A counter stand holds a pair of motorcycle foot controls on one upright. Design that upright.

- Below: a 5 mm thick base plate lying on the counter. An M5×16 countersunk screw comes up through it, its head level with the underside.
- Above: a horizontal round bar, 16 mm in diameter, with its axis 54 mm above the counter. Its underside has a spot face 1.5 mm deep and 16 mm across for the upright. An M5×25 screw comes down through the bar, its head seated 60.5 mm above the counter.
- Load: up to 1.6 kg, acting up to 60 mm to one side of the upright, about 1 Nm.
- Indoors, in plain view beside polished metal. 600 needed a year.

The neighbours settle the length. The spot face lies 54 − 8 + 1.5 = 47.5 mm above the counter and the base takes up 5 mm, so the post is 42.5 mm long.

I turn it from aluminium bar, 15 mm across, which enters the 16 mm spot face with half a millimetre to spare at each end along the bar. A wide, square end matters more than strength here: 1 Nm on a 15 mm round is only about 3 MPa, but the joint must not rock. Across the bar the spot face is a flat only 2 × √(8² − 6.5²) = 9.3 mm wide, and the post overhangs it. There the upper screw must pull with at least 1 Nm / 4.7 mm, about 215 N, to keep the joint shut; an M5 tightened to 3 Nm pulls with over 2 kN.

Both ends are tapped M5, 14 mm deep. The lower screw reaches in 11 mm and the upper one 12 mm, so neither bottoms before it clamps. The tapping drills run 3.2 mm deeper than the threads and still leave about 8 mm of solid metal between them. The outside is plain and polished.

The part in CadQuery (millimetres):

```python
"""Front post: the upright. z = 0 is its lower end, 5 mm above the counter."""

import cadquery as cq

PITCH = {5: 0.8, 6: 1, 8: 1.25, 10: 1.5}
BASE_T = 5
FRONT_POST_D = 15
POST_THREAD = 14
CROSS_D = 16
CROSS_SPOT = 1.5
FRONT_Z = 54
FRONT_POST_L = FRONT_Z - BASE_T - CROSS_D / 2 + CROSS_SPOT


def core(d):
    return round(d - PITCH[d] + 0.01, 1)


def blind_thread(body, face, d, depth):
    """A tapped hole, drilled four pitches deeper than its thread."""
    return (
        body.faces(face)
        .workplane()
        .cboreHole(core(d), d, depth, depth=depth + 4 * PITCH[d])
    )


part = cq.Workplane("XY").circle(FRONT_POST_D / 2).extrude(FRONT_POST_L)
for end in ("<Z", ">Z"):
    part = blind_thread(part, end, 5, POST_THREAD)

result = part
```
